- Inner half of a toy robot's rigid right leg, styled as armour. 100,000 a year.
- Datum: hip axis on the leg's seam plane; y rearward, distances down from the hip, "in" toward the robot's middle.
- Outer half: 2.3 mm screws go in from this side at (y, down) (-15.5, 34.5), (-13, 110), (18, 22), (30, 104); its 4.4 mm bosses pass the seam by 1.2.
- Drive lever: plate 11.4 wide, 5.8 to 8.6 in, with flanges out to 0.8 in; 4.1 mm holes 17 and 46 down, the lower one 0.6 longer. Posts of the outer half, with 4.2 mm holes, press on its outer face.
- A link beside it, 3.2 to 8.6 in, pivots 18 behind the hip and bows 8.3 forward. Both enter at the top.
- Ankle pin of the outer half: 5 mm, 110.3 down, ending 9 in. The foot's flank is 5.5 in and swings 7.4° each way.
- The other leg passes beyond the middle, 28.5 in.
- The torso's groin hangs between the legs to 37 down; its flank is 16.8 in.
- Ankle loads: 70 N fore and aft, 30 N sideways.

The leg has to hang rigidly on its lever, and the lever offers two holes. I mould two 4 mm pegs into this half. They pass through the lever into the outer half's posts, which clamp it against shoulders 8.6 mm in.

With 70 N at the ankle, the lower peg carries 70 x 93/29 = 225 N. It is held on both sides of the lever, so two sections of about 10 mm² share it: 11 MPa in shear, which ABS can take.

The shell has 1.6 mm walls and opens at the hem for the foot. A 24 x 10 mm opening in the top of the hip post lets lever and link in; the mould halves meet there at 3°, so it needs no slide. The ankle pin's end sits in a 5.2 mm socket whose rim stays 0.2 mm off the foot.

Screw heads sink into 5 mm wells on this hidden side. The calf is the widest place, 24 mm in, which leaves 4.5 mm to the robot's middle. The thigh, 16 mm in, clears the torso's groin by 0.8 mm. The knee and shin details are styling.

The model, in build123d:

```python
"""Right leg inner. X runs rearward, Y up and Z in from the seam; the hip axis is at X = 0, Y = 137."""

import math
from functools import cache
from build123d import *

def polar(radius, degrees, about=(0, 0)):
    return about[0] + radius * math.cos(math.radians(degrees)), about[1] + radius * math.sin(math.radians(degrees))


def lean(height, degrees):
    return height * math.tan(math.radians(degrees))


def oblong(u0, u1, v0, v1):
    return [(u0, v0), (u1, v0), (u1, v1), (u0, v1)]


OUTER, INNER = 0, 1
LEFT, RIGHT = SIDES = 1, -1  # along x
WALL = 1.6
RECESS = 0.5  # of sunk panels
DRAFT = 1.5
CORE_DRAFT = 0.6  # bosses, ribs and wells
SHUT_OFF = 3  # where the halves of a mould meet through an opening
FACET_ANGLE = 17  # neighbouring facets of armour differ by this much at least
BELOW = -1  # bodies start this far under the seam
PLAY = 0.2  # on the diameter, in running fits
PILOT, SCREW_HOLE = 1.8, 2.6
BOSS_D, SPIGOT = 4.4, 1.2  # the boss runs on past the seam and centres the other half
WELL_D, WELL_BOSS, WELL_FLOOR, WELL_TIE = 5, 7.2, 2.6, 6.4
HIP_Z, ANKLE, ANKLE_D = 137, (0, 27), 5
LEG_SEAM = 28.5
LINK_X0, LINK_X1 = 19.9, 22.7  # from the robot's middle, like LEG_SEAM: the plates of lever and link lie between these planes
HIP_POST = [(-16.2, 117), (-13, 131.2), (9, 131.2), (16, 128), (17.4, 117)]
THIGH_ROWS = [(82, -24, 8, (10, 13)), (92, -25.5, 10, (13, 15.5)), (104, -26, 12, (14, 16)), (116, -23.5, 12, (13, 16)), (128, -16, 12, (10, 15.5))]
THIGH_PLATE = [(-28, 86.5), (-16, 87), (-8, 90), (-7.5, 96), (3, 100), (8, 106), (7, 117), (2, 122), (-10, 124.5), (-28, 123.5)]
THIGH_PANEL = [(-11, 101), (3.5, 107), (1, 118), (-10, 119.5)]
THIGH_STUD, THIGH_SLOT, THIGH_GROOVE = (-5.9, 113.7), oblong(-9.2, -7.6, 107.5, 112), oblong(11, 24, 117, 118)
THIGH_BACK = [(-10, 96), (23, 96), (23, 119), (20, 123), (-10, 123)]
THIGH_RIBS = [oblong(4, 23, 88.5, 93.7), oblong(4, 22.5, 77.5, 86.2)]
KNEE_CORE = [(-17, 48), (-19, 80), (-18, 104), (18.5, 104), (18.5, 48)]
KNEE_CAP, KNEE_CAP_R, KNEE_CAP_WIDE = (-10, 74), 14.5, 7.5
KNEE_DOME = [(-14, 74), (-10, 83), (-1, 88), (9, 86), (17, 79), (20.5, 69), (17, 58.5), (9, 53.5), (-1, 55.5), (-10, 64)]
KNEE_DOME_HIGH = (20, 18.5)
KNEE_PANEL = [(5, 66), (15, 66), (12, 75), (6.5, 80.5), (-0.5, 80), (4, 73.5)]
KNEE_APEX, KNEE_RIBS, KNEE_PINS = (6, 69.5), (143, 162, 181), [(6.6, 67.8), (12.4, 67.8)]
KNEE_HUB, KNEE_HUB_D, KNEE_HUB_HIGH = (7, 72), 14, 14.5
GUARD_VENT = [(-19, 59.5), (-13, 59), (-12, 61.5), (-20, 62)]
GUARD_ROWS = [(44, -25, 0, 11.5), (52, -24.2, 0, 11), (60, -24.7, 0, 10.5), (67, -26.3, 0, 10), (73, -28.5, 0, 9.5)]
GUARD_PLATE = [(-30, 45), (-6, 45), (-6, 65), (-14, 65.5), (-19, 66.5), (-24, 69.5), (-30, 71)]
SHIN_ROWS = [(16, -39, 36, (25, 21)), (27, -35.2, 36, (23.3, 19.3)), (37, -30.8, 32, (21.3, 17.3)), (48, -25.3, 26, (18, 14.7)), (58, -19, 21, (14.5, 12))]
SHIN_PLATE = [(-40, 28.8), (-8, 20.2), (-2, 30), (-2, 54.5), (-17, 52), (-28, 48)]
SHIN_ROOM = [(-40, 10), (44, 10), (44, 52.6), (-2, 52.6), (-16.5, 50.2), (-28, 46), (-40, 40)]
SHIN_BAND = [(-40, 37.5), (-15.5, 29.2), (-15.5, 30.2), (-40, 38.5)]
HEM_PLATE, HEM_PLATE_WIDE = [(-40, 31), (-28, 27.8), (-28, 31.8), (-40, 35)], 4
CALF_ROWS = [(2, -21, 38, (21, 19)), (15, -25, 41, (29, 24)), (28, -24.5, 40, (28.3, 23.3)), (42, -20.5, 34, (24.5, 20.5)), (55, -17, 26, (18.7, 15.2)), (68, -16, 20, (12, 10.3))]
CALF_PLATE = [(-14, 21.8), (-2, 12), (9, 7.5), (18, 8.7), (27, 14), (44, 24), (44, 64), (-13, 65), (-9, 56), (-9.5, 46), (-13, 35)]
CALF_ROOM = [(-12, 3), (44, 3), (44, 62), (13, 62.4), (9, 65), (1, 65), (-3, 63.2), (-9, 62.6), (-7.5, 56), (-8, 46), (-12, 33)]
GUARD_ROOT = (-20.3, 66.3)
CALF_NOTCH, CALF_STUDS = [(1, 56.5), (4, 48.5), (14, 48.5), (15, 56.5)], [(6.5, 53, 17.9), (11.7, 53, 17.5)]
CALF_STEP, CALF_GROOVE, FIN_GROOVE = oblong(0, 16, 49.4, 50.2), [(23, 30), (24.2, 30), (21.4, 46), (20.2, 46)], oblong(0, 22, 35.2, 36)
CALF_FIN = [(12, 14), (18, 19), (20, 30), (15, 42), (9, 47), (4, 41), (1.5, 31), (5, 21)]
FIN_HIGH, FIN_RIDGE = 34, [(21, 22), (31, 32), (34.5, 32.5), (48, 21.5), (58, 12)]
HIP_GAP = oblong(-7, 17, 124.5, 134)  # lever and link leave the hip post here
CALF_SCOOP = [(2.5, 24), (5, 16), (11, 12), (18, 14), (21, 21), (20.5, 27), (2.5, 27)]
CALF_RIVETS = [(12.5, 17.5), (18.5, 17.5)]
LEG_SCREWS = [(-15.5, 102.5), (-13, 27), (18, 115), (30, 33)]
LEVER_PEGS, PEG_D = (17, 46), 4  # under the hip
FOOT_SEAM = 29
TOWER_WIDE = 6
WALK_SHAFT = (0, HIP_Z + 27)
CRANK_R = 3.5
WALK_POSE = -50


def shrunk(outline, by):
    """The outline with every side moved inward."""
    corners = [complex(*p) for p in outline]
    way = math.copysign(1, sum((a.conjugate() * b).imag for a, b in zip(corners, corners[1:] + corners[:1])))
    moved = []
    for before, here, after in zip(corners[-1:] + corners[:-1], corners, corners[1:] + corners[:1]):
        n, m = (1j * way * side / abs(side) for side in (here - before, after - here))
        point = here + by * (n + m) / (1 + (n.conjugate() * m).real)
        moved.append((point.real, point.imag))
    return moved


def pad(outline, top, base=BELOW, draft=DRAFT, bevel=0, wall=0):
    """A drafted extrusion of a polygon."""
    top, start = top - wall, max(base, 0)
    levels = [(base, 0), (top - bevel, 0), (top, bevel)] if bevel else [(base, 0), (top, 0)]
    rings = [[(*p, z) for p in shrunk(outline, wall + edge + lean(z - start, draft))] for z, edge in levels]
    sides = [(a[k - 1], a[k], b[k], b[k - 1]) for a, b in zip(rings, rings[1:]) for k in range(len(outline))]
    return Solid(Shell([Face(Wire.make_polygon(corners)) for corners in (rings[0], *sides, rings[-1])]))


def post(at, d, start, end, draft=0):
    """A round post or hole along Z, d across at its start; with draft it narrows toward its end."""
    base = Plane((*at, start), x_dir=(0.8, 0.6, 0), z_dir=(0, 0, end - start))
    length = abs(end - start)
    return Solid.make_cone(d / 2, d / 2 - lean(length, draft), length, base) if draft else Solid.make_cylinder(d / 2, length, base)


def turned(profile, at=Plane.XY):
    """A body of revolution about the plane's normal from (radius, height) corners."""
    face = Face(Wire.make_polygon([(r, 0, h) for r, h in profile]))
    return Solid.revolve(face, 360, Axis.Z).moved(at.location)


def facets(outline, crown, wall=0, edge=0):
    """A convex block of armour: its outline on the seam, drafted up to the corner points of its crown."""
    with BuildPart():
        hull = ConvexPolyhedron([(u, v, z) for u, v, *_ in (*outline, *crown) for z in (-3, 0)] + list(crown))
    box = hull.bounding_box()
    block = Solid.make_box(box.size.X + 8, box.size.Y + 8, box.max.Z + 4 - BELOW + 2 * edge, Plane((box.min.X - 4, box.min.Y - 4, BELOW - 2 * edge)))
    roofs = []
    for face in hull.faces().sort_by(SortBy.AREA, reverse=True):
        point, normal = face.center(), face.normal_at()
        if abs(normal.Z) < lean(1, DRAFT):
            point, normal = point + Vector(0, 0, -point.Z), Vector(normal.X, normal.Y, lean(1, DRAFT)).normalized()
        elif normal.Z < 0 or any(area > face.area + 0.01 and normal.get_angle(way) < FACET_ANGLE for area, way in roofs):
            continue
        else:
            roofs.append((face.area, normal))
        block = block.split(Plane(point - normal * (wall + edge), z_dir=normal), Keep.BOTTOM)
    return block.offset_3d([], edge) if edge else block


def dome(outline, height, fullness=2, apex=None, wall=0):
    """A smooth dome over a closed curve; fullness 2 is elliptic, and more is squarer."""
    outline, height = shrunk(outline, wall), height - wall
    apex = apex or [sum(p[k] for p in outline) / len(outline) for k in (0, 1)]
    rings = []
    for degrees in (-8, 6, 20, 34, 48, 61, 73, 84):
        run, rise = polar(1, degrees)
        size = (run ** fullness + max(rise, 0) ** fullness) ** (-1 / fullness)
        scale_ = run * size * (1 - 0.05 * rise) if rise > 0 else 1 - 0.05 * rise
        points = [(apex[0] + (u - apex[0]) * scale_, apex[1] + (v - apex[1]) * scale_, height * rise * size) for u, v in outline]
        rings.append(Wire([Edge.make_spline(points, periodic=True)]))
    return Solid.make_loft(rings)


def mound(rows, fullness=2.5, wall=0):
    """A smooth half body through rows (v, u from, u to, height), lofted along Y."""
    rings = []
    for k, (v, u0, u1, height) in enumerate(rows):
        a, b = rows[max(k - 1, 0)], rows[min(k + 1, len(rows) - 1)]
        inset = [wall * math.hypot(1, (b[i] - a[i]) / (b[0] - a[0])) for i in (1, 2, 3)]
        u0, u1, height = u0 + inset[0], u1 - inset[1], height - inset[2]
        points = []
        for degrees in range(-6, 187, 16):
            run, rise = polar(1, degrees)
            size = (abs(run) ** fullness + max(rise, 0) ** fullness) ** (-1 / fullness)
            across = run * size if rise > 0 else math.copysign(1, run)
            points.append(((u0 + u1) / 2 + (u1 - u0) / 2 * across * (1 - 0.04 * rise), v, height * rise * size))
        rings.append(Wire([Edge.make_spline(points, parameters=list(range(len(points)))), Edge.make_line(points[-1], points[0])]))
    return Solid.make_loft(rings)


def ball(at, radius):
    return Solid.make_sphere(radius, Plane(at, x_dir=(0, 0, -1), z_dir=(0.6, 0.8, 0)))


def within(body, *limits):
    for limit in limits:
        body = Compound(body.intersect(limit).solids())
    return body


def sunk(shallow, outline, base=0.5):
    """A recess: what lies within an outline over a body that stays under the shell's face."""
    return pad(outline, 60, base, -1) - shallow


def screw_bosses(places, height=45):
    """Bosses that hang from the wall of the half which the screws bite into."""
    return [post(at, BOSS_D, 0, height, -CORE_DRAFT) for at in places]


def tie(at, angle, wide=BOSS_D - 1, base=0):
    """Joins a boss fully to the wall that lies this way, so that the mould needs no fin of steel."""
    return pad(oblong(0, 9, -wide / 2, wide / 2), 50, base, -CORE_DRAFT).rotate(Axis.Z, angle).translate((*at, 0))


def pilots(places, depths):
    return [post(at, PILOT + 0.06, BELOW - 1, depth, CORE_DRAFT) for at, depth in zip(places, depths)]


def wells(places):
    """Counterbores in the half that the screw heads bear on."""
    return [post(at, WELL_D, WELL_FLOOR, 50, -CORE_DRAFT) for at in places]


def well_bosses(places):
    return [post(at, WELL_BOSS, 0, 50, -CORE_DRAFT) for at in places]


def well_holes(places):
    steps = [(0, BELOW - 1), ((BOSS_D + PLAY) / 2, BELOW - 1), ((BOSS_D + PLAY) / 2, SPIGOT), (SCREW_HOLE / 2, SPIGOT), (SCREW_HOLE / 2, WELL_FLOOR + 0.5), (0, WELL_FLOOR + 0.5)]
    return [turned(steps, Plane((*at, 0))) for at in places]


def half_shell(skin, room, pegs=()):
    """A moulded half: its outer body less the room inside, cut off at the seam, with the pegs that pass the seam."""
    with BuildPart() as shell:
        add(skin)
        add(room, mode=Mode.SUBTRACT)
        split(bisect_by=Plane.XY, keep=Keep.TOP)
        if pegs:
            add(pegs)
    return shell.part


def rows_of(rows, side, lower=0):
    return [(*row[:3], row[3][side] - lower) for row in rows]


def thigh_back(side, wall):
    wide = (10, 14.7)[side]
    return facets(THIGH_BACK, [(-10, 97, wide), (11, 97, wide), (11, 121, wide), (-10, 121, wide), (22, 96.5, wide - 3), (22, 119, wide - 3), (19, 122, wide - 4)], wall, 0 if wall else 1)


def leg_body(side, wall):
    """Hip post, thigh, knee, shin and calf as one body; with wall, the room inside it."""
    lower = 0.35 if wall and side == OUTER else 0  # the wall is thicker under the sunk panels
    with BuildPart() as leg:
        add(facets(KNEE_CORE, [(-12, 48, 10.7), (-13, 104, 11), (14.5, 104, 11), (14.5, 48, 10.7), (-17.5, 80, 8), (17.8, 104, 7), (17.8, 48, 7)], wall, 0 if wall else 1))
        wide = (3, 14.5)[side]
        add(facets(HIP_POST, [(-8, 117, wide + 0.5), (-7, 130.7, wide - 0.5), (8, 130.7, wide - 0.5), (14.5, 117, wide + 0.5), (-14, 117, wide * 0.6), (-11.5, 130.7, wide * 0.6), (15.3, 126, wide * 0.85)], wall))
        add(within(mound(rows_of(THIGH_ROWS, side, lower), (2.6, 2.5)[side], wall), pad(THIGH_PLATE, 30, wall=wall)))
        add(thigh_back(side, wall))
        add([pad(rib, 10.2, bevel=0.4 if wall else 2, wall=wall) for rib in THIGH_RIBS])
        add(turned([(0, BELOW), (KNEE_CAP_R - wall, BELOW), (KNEE_CAP_R - wall - 0.3, KNEE_CAP_WIDE - wall - 1), (KNEE_CAP_R - wall - 1.5, KNEE_CAP_WIDE - wall), (0, KNEE_CAP_WIDE - wall)], Plane((*KNEE_CAP, 0))))
        add(dome(KNEE_DOME, KNEE_DOME_HIGH[side] - lower, 2.6, KNEE_APEX, wall))
        add(within(mound(GUARD_ROWS, 2.8, wall), pad(GUARD_PLATE, 30, wall=wall)))
        if wall:  # the hem is open
            add([within(mound(rows_of(SHIN_ROWS, side), 2.4, wall), pad(SHIN_ROOM, 40)), post(GUARD_ROOT, 6, BELOW, 5.4, 3)])
            add(within(mound(rows_of(CALF_ROWS, side, lower), 2.5, wall), pad(CALF_ROOM, 40)))
        else:
            add(within(mound(rows_of(SHIN_ROWS, side), 2.4), pad(SHIN_PLATE, 40)))
            add(within(mound(rows_of(CALF_ROWS, side), 2.5), pad(CALF_PLATE, 40)))
    return leg.part


@cache
def leg_skin(side):
    shin, calf, thigh = (lambda by, rows=rows, n=n: mound(rows_of(rows, side), n, by) for rows, n in ((SHIN_ROWS, 2.4), (CALF_ROWS, 2.5), (THIGH_ROWS, 2.6)))
    knee = lambda by: dome(KNEE_DOME, KNEE_DOME_HIGH[side], 2.6, KNEE_APEX, by)
    with BuildPart() as leg:
        add(leg_body(side, 0))
        ribs = [post(polar(KNEE_CAP_R - 2.2, angle, KNEE_CAP), 6, BELOW, KNEE_CAP_WIDE - 1.2, 3) for angle in KNEE_RIBS]
        recesses = [sunk(shin(0.4), SHIN_BAND, -2), sunk(calf(RECESS), CALF_NOTCH, 10) - pad(CALF_STEP, 30, 10), sunk(mound(GUARD_ROWS, 2.8, RECESS), GUARD_VENT, 5)]
        add([*ribs, within(shin(-0.4), pad(HEM_PLATE, HEM_PLATE_WIDE))])
        if side == OUTER:
            recesses += [sunk(thigh(RECESS), THIGH_PANEL, 8), sunk(thigh(RECESS + 0.4), THIGH_SLOT, 8), sunk(thigh_back(side, RECESS), THIGH_GROOVE, 5), sunk(calf(RECESS), CALF_SCOOP, 15), sunk(calf(RECESS), CALF_GROOVE, 10)]
            add([*recesses, sunk(knee(RECESS), KNEE_PANEL, 10) - [post(at, 1.6, 10, 25, 1) for at in KNEE_PINS]], mode=Mode.SUBTRACT)
            add([calf_fin(0) - sunk(calf_fin(0.4), FIN_GROOVE, 20), post(THIGH_STUD, 2.4, 11.5, 13.6, 8), *(ball(at, 2.4) for at in CALF_STUDS)])
        else:
            hub = post(KNEE_HUB, KNEE_HUB_D, KNEE_HUB_HIGH, 25, -10) - pad(oblong(-8, 8, -0.7, 0.7), KNEE_HUB_HIGH + 0.6, 10).rotate(Axis.Z, -18).translate((*KNEE_HUB, 0))
            add([*recesses, hub, *(post(at, 5, 20, 30, -2) - calf(RECESS) for at in CALF_RIVETS), *wells(LEG_SCREWS)], mode=Mode.SUBTRACT)
    return leg.part


def calf_fin(wall):
    """The wedge on the outer calf: it rises from its upper tip and falls steeply under its ridge."""
    return within(dome(CALF_FIN, FIN_HIGH, 3.5, (12, 32), wall), facets(oblong(0, 22, 20, 60), [(u, v, h) for u in (2, 20) for v, h in FIN_RIDGE], wall))


def hip_angle(way):
    y, z = polar(way * CRANK_R, WALK_POSE, (0, WALK_SHAFT[1] - HIP_Z))
    return -math.degrees(math.atan2(y, z))


def leg_length():
    return (HIP_Z - ANKLE[1]) / math.cos(math.radians(hip_angle(RIGHT)))


def lever_posts(side):
    """The inner half's pegs pass through the leg lever into posts of the outer half, which press it down."""
    places = [(0, HIP_Z - down) for down in LEVER_PEGS]
    if side == INNER:
        return [post(at, PEG_D + 1.6, LEG_SEAM - LINK_X0, 20, -CORE_DRAFT) + post(at, PEG_D + 0.04, LEG_SEAM - LINK_X0 + 1, 2.5, CORE_DRAFT) - post(at, PILOT, 2, cored, CORE_DRAFT) for at, cored in zip(places, (12.6, 9))]
    return [post(at, PEG_D + 2.6, LINK_X1 - LEG_SEAM, 20, -CORE_DRAFT) - post(at, PEG_D + 0.2, LINK_X1 - LEG_SEAM - 1, 8.4, CORE_DRAFT) for at in places]


def ankle_post(side):
    """The outer half's post runs through the foot into a socket of the inner half."""
    at, tower = (ANKLE[0], HIP_Z - leg_length()), LEG_SEAM - FOOT_SEAM + TOWER_WIDE
    if side == INNER:
        return post(at, ANKLE_D + 3, tower + PLAY, 30, -CORE_DRAFT) - post(at, ANKLE_D + PLAY, tower - 1, 21, CORE_DRAFT)
    return post(at, ANKLE_D, -tower - 3.5, 30, -CORE_DRAFT) - post(at, ANKLE_D - 2.2, -tower - 4, 21, CORE_DRAFT)


@cache
def leg_room(side):
    with BuildPart() as room:
        add(leg_body(side, WALL))
        if side == INNER:
            add(pad(HIP_GAP, 10, draft=SHUT_OFF))
            add([post(KNEE_HUB, KNEE_HUB_D + 2 * WALL, KNEE_HUB_HIGH - WALL, 25, -10), ankle_post(side), *well_bosses(LEG_SCREWS), tie(LEG_SCREWS[2], 10, WELL_TIE), tie(LEG_SCREWS[3], 20, WELL_TIE, 5), *lever_posts(side)], mode=Mode.SUBTRACT)
            add(well_holes(LEG_SCREWS))
        else:
            add(calf_fin(WALL))
            shoulders = [pad(oblong(ANKLE[0] - 0.8, ANKLE[0] + 0.8, ANKLE[1] + way * 2, ANKLE[1] + way * 5), 30, FOOT_SEAM - LEG_SEAM + TOWER_WIDE + PLAY, -CORE_DRAFT) for way in SIDES]
            add([*screw_bosses(LEG_SCREWS), tie(LEG_SCREWS[2], 0), *lever_posts(side), ankle_post(side), *shoulders], mode=Mode.SUBTRACT)
            add(pilots(LEG_SCREWS, (10, 18, 6.5, 16)))
    return room.part


@cache
def make_right_leg_inner():
    return half_shell(leg_skin(INNER), leg_room(INNER))


result = make_right_leg_inner()
```
